- Connects a 100 mm omni wheel to a gear motor's shaft.
- Datum: the face the wheel seats on; outward is positive, in mm.
- Shaft: 6 diameter, tip at +6.9, with a flat (5.5 across) over its last 12.
- Motor boss, 12 diameter, ends at -8.1. Motor screw heads end at -8.95.
- Wheel with its inner cover: bore 18.4, 24.8 deep, closed at the outer end. Three M3 screws come through from outside on a 35 circle; their tips reach -7.7.
- Load: 16 N radial at +5.4 or +21.4 as the roller rows take turns; torque 0.35 N m steady, 1.1 stalled.
- The wheel must come off the motor without being taken apart, and go back to the same depth.
- Four per robot, one robot a year.

The part is round and must run true, so it is turned from 6061 bar. An 18 mm spigot, 21 long, centres the wheel with 0.4 mm of play. A 44 mm flange takes the three M3 threads with 3 mm of metal outside them.

The bore is 6.03 mm and blind, 13.9 deep from the back. Its floor lands on the shaft's tip, which sets the depth every time and leaves 1.1 mm between flange and motor boss.

Two M4 set screws at right angles grip the shaft, one on its flat. They enter through the flange's rim, in the open gap behind the wheel, so a key reaches them with the wheel in place. That asks for a 7 mm flange: beside the 4.5 mm entry holes about 1 mm of metal remains towards the wheel. These entries run 9 mm in before the thread starts, so only the useful length is tapped.

CAD program (CadQuery, mm):

```python
"""Wheel hub. The origin is in the flange's face, which the wheel seats on."""

import math
import cadquery as cq

CLEAR = {2: 2.4, 3: 3.4, 4: 4.5, 5: 5.5}  # clearance holes, ISO 273 medium
LEAD_IN = 0.4
FRAME_HALF = 11.4
CAP_T = 2
WHEEL_BOLTS, WHEEL_PCD = 3, 35
WHEEL_HALF = FRAME_HALF + CAP_T
MOTOR_SHAFT_L = 21
BRACKET_FACE = -29.5  # the motor bracket's inner face, measured from the wheel's middle, which lies WHEEL_HALF outward of the origin
MOTOR_SINK = 2
MOTOR_FACE = BRACKET_FACE + MOTOR_SINK
HUB_D, HUB_T, SPIGOT_D, SPIGOT_L, HUB_BORE = 44, 7, 18, 21, 6.03
BORE_DEEP = MOTOR_FACE + MOTOR_SHAFT_L + WHEEL_HALF + HUB_T  # blind: the shaft's end stops on its floor, with the flange clear of the motor's screws
SET_SCREW_D = 4
SET_SCREW_ANGLES = (180, 90)
SET_SCREW_AT, SET_SCREW_WELL = -3.3, 9  # in the flange's rim, so that wheel and hub come off as one


def polar(r, angle):
    return r * math.cos(math.radians(angle)), r * math.sin(math.radians(angle))


spigot = cq.Workplane("XY").circle(SPIGOT_D / 2).extrude(SPIGOT_L).faces(">Z").edges().chamfer(LEAD_IN)

hub = (
    cq.Workplane("XY")
    .circle(HUB_D / 2)
    .extrude(-HUB_T)
    .edges("%CIRCLE")
    .chamfer(LEAD_IN)
    .union(spigot)
    .faces("<Z")
    .workplane()
    .hole(HUB_BORE, BORE_DEEP)
    .faces("<Z")
    .edges(cq.selectors.RadiusNthSelector(0))
    .chamfer(LEAD_IN)
    .copyWorkplane(cq.Workplane("XY"))
    .polarArray(WHEEL_PCD / 2, 0, 360, WHEEL_BOLTS)
    .hole(3)  # M3
)

for angle in SET_SCREW_ANGLES:
    rim = cq.Plane(origin=(*polar(HUB_D / 2, angle), SET_SCREW_AT), normal=(*polar(1, angle), 0))
    hub = (
        hub.copyWorkplane(cq.Workplane(rim))
        .pushPoints([(0, 0)])
        .cboreHole(SET_SCREW_D, CLEAR[SET_SCREW_D], SET_SCREW_WELL, HUB_D / 2)  # M4
    )

result = hub
```
